On a glass-cutting table, one end of an aluminium bridge beam must slide lengthwise as it warms, and this piece carries the four small guide blocks that allow it. Taking the outer face of the truck's upright 25 mm plate and the bridge's centreline as datum, the plate's top edge offers M8 threads 12.5 mm inward at 100 mm either side, and a 20 mm thick bracket level with it offers two more on the centreline, 50 and 130 mm outward. The blocks, each 78 x 44 mm with four M5 threads on 36 x 32 mm, are centred 40 and 150 mm outward and 105 mm either side; they bring 2.3 kN down and up to 4.7 kN along the bridge's travel, and 20 pieces a year are built.

All four blocks must stand on one flat face, or the short rails bind. So this is a single milled plate of 6061, 230 x 260 x 20 mm, and not two strips. It reaches just past the outer blocks on every side.

Four M8 screws hold it from above, two in the truck plate's edge and two in the bracket. Their counterbores are 9 mm deep, so the heads lie below the face, and 11 mm of aluminium stays under them.

The blocks are screwed from below through sixteen 5.5 mm holes. Those holes fall outside the truck plate and to both sides of the bracket, so a key reaches every one with the beam already in place. The 0.5 mm of room in each hole lets the blocks settle parallel to their rails before the screws are tightened. The corners have an 8 mm radius.

The part in build123d (millimetres):

```python
"""Floating seat. Its origin is in the middle of the lower face, on the bridge's centreline and 80 mm outward of the truck plate's outer face; x points outward, z up."""

from itertools import product as pairs
from build123d import *

UP = (0, 0, 1)
DOWN = (0, 0, -1)
BASE = (Align.CENTER, Align.CENTER, Align.MIN)
CLEARANCE = {3: 3.4, 4: 4.5, 5: 5.5, 6: 6.6, 8: 9, 10: 11, 12: 13.5, 16: 17.5, 20: 22, 24: 26}
COUNTERBORE = {5: 10, 6: 11, 8: 15}


def row(count, step, middle=0):
    return [middle + (k - (count - 1) / 2) * step for k in range(count)]


DECK_HALF = 3150
SEAT_T = 15.5
GROUT_T = 4.5
BRIDGE_W = 260
SOLE_ROWS = row(2, 210)
SIDE_GUIDE = dict(w=28, h=26, block=(60, 100, 45), screw=8, sunk=12, holes=(40, 40))
BEAM_GUIDE = dict(w=20, h=17.5, block=(44, 78, 30), screw=5, sunk=8.5, holes=(32, 36))
SEAT_X = DECK_HALF + GROUT_T + SEAT_T
TRUCK_X = SEAT_X + SIDE_GUIDE["block"][2]
TRUCK_T = 25
TRUCK_FACE = TRUCK_X + TRUCK_T
SEAT_PLATE, SEAT_PLATE_X = (230, BRIDGE_W, 20), 3320
FLOAT_X = 3335
FLOAT_BLOCKS = row(2, 110)
GUSSET_SCREWS_X = (50, 130)
TRUCK_TOP_SCREWS = row(2, 200)


def facing(point, way):
    return Location(Plane(origin=point, z_dir=way))


def drill(d, depth, way, points):
    with Locations(*[facing(point, way) for point in points]):
        Cylinder(d / 2, depth, align=BASE, mode=Mode.SUBTRACT)


def counterbore(d, sunk, depth, way, points):
    drill(COUNTERBORE[d], sunk, way, points)
    drill(CLEARANCE[d], depth, way, points)


def rounded(plane, width, height, radius):
    with BuildSketch(plane) as sketch:
        RectangleRounded(width, height, radius)
    return sketch.sketch


def block_holes(guide):
    return list(pairs(row(2, guide["holes"][1]), row(2, guide["holes"][0])))


SEAT_PLATE_SCREWS = [(TRUCK_X + TRUCK_T / 2 - SEAT_PLATE_X, y) for y in TRUCK_TOP_SCREWS] + [(TRUCK_FACE + x - SEAT_PLATE_X, 0) for x in GUSSET_SCREWS_X]
FLOAT_BLOCK_SCREWS = [(FLOAT_X + x + along - SEAT_PLATE_X, y + across) for x in FLOAT_BLOCKS for y in SOLE_ROWS for along, across in block_holes(BEAM_GUIDE)]


def seat_plate():
    length, width, thickness = SEAT_PLATE
    extrude(rounded(Plane.XY, length, width, 8), amount=thickness)
    counterbore(8, 9, thickness, DOWN, [(x, y, thickness) for x, y in SEAT_PLATE_SCREWS])


with BuildPart() as seat:
    seat_plate()
    drill(CLEARANCE[5], SEAT_PLATE[2], UP, [(x, y, 0) for x, y in FLOAT_BLOCK_SCREWS])

result = seat.part
```
